The abduction joint of an exoskeleton needs a hard end to its travel, in case control fails. You design the half on the drive's housing.

It goes on the outer ring of the reducer: 142 mm across, its face 30 mm above the seat, with twelve M5 screws on a 132 mm circle. Two of these lie 15° either side of our datum line. Inside, the output turns, 110 mm across. The output link lies 44 mm above the seat, with a skirt bored 145 mm. Two lugs stand in that skirt, 39 to 44 mm above the seat, with 5.2 mm radii at their roots. At zero angle their faces are 53° to one side of the datum line and 46° to the other. They must stop after 17° and 10°. The drive can push with 350 N m. Yearly need: 24.

Subtracting the travels from the lug angles leaves the same figure on both sides: 53 − 17 = 36° and 46 − 10 = 36°. So one tooth, 72° wide, ends both movements.

The tooth stands on a 3.5 mm ring that all twelve reducer screws clamp, so the stop needs no screws of its own. Ring and tooth are milled in one from 7075 plate and anodised.

- The ring runs from 112 to 141.6 mm diameter, clear of the turning output and the skirt.
- The tooth rises to 43.5 mm, 0.5 mm under the link, and meets the lugs over 4.5 mm of height.
- Its outer corners are rounded 4 mm, which clears the lugs' root radii.
- Two notches, 10.6 mm wide, give room for the screw heads within the tooth.

At 350 N m the contact force is 350 / 0.061 = 5,700 N. On about 4.5 × 10.5 mm that is 121 MPa, well within 7075. Nothing keys the ring, so the fitter must set the tooth to the datum line.

The part in CadQuery (millimetres):

```python
"""Stop block 32. A tooth on a ring that all twelve of the reducer's screws clamp."""

import math
import cadquery as cq


def polar(radius, angle):
    return radius * math.cos(math.radians(angle)), radius * math.sin(math.radians(angle))


CLEARANCE = 5.5
STOP_ANGLE, STOP_HALF, STOP_RING = 180, 36, 3.5

d, ring, length, output_d, ring_pcd, screw = 142, 30, 44, 110, 132, 5
top = ring + STOP_RING
outer = (d - 1) / 2

band = cq.Workplane("XY", origin=(0, 0, ring)).circle((d - 0.4) / 2).extrude(STOP_RING)

notch = 2 * screw + 0.6
notches = (
    cq.Workplane("XY", origin=(0, 0, top))
    .polarArray((ring_pcd / 2 + d) / 2, STOP_ANGLE - 15, 30, 2)
    .slot2D(d - ring_pcd / 2 + notch, notch)
    .extrude(length - 0.5 - top)
)

tooth = (
    cq.Workplane("XY", origin=(0, 0, top))
    .lineTo(*polar(outer, STOP_ANGLE - STOP_HALF))
    .threePointArc(polar(outer, STOP_ANGLE), polar(outer, STOP_ANGLE + STOP_HALF))
    .close()
    .extrude(length - 0.5 - top)
    .edges("|Z")
    .edges("<X")
    .fillet(4)
    .cut(notches)
)

bore = cq.Workplane("XY").circle(output_d / 2 + 1).extrude(length)
screws = cq.Workplane("XY").polarArray(ring_pcd / 2, 15, 360, 12).circle(CLEARANCE / 2).extrude(length)

result = band.union(tooth).cut(bore).cut(screws)
```
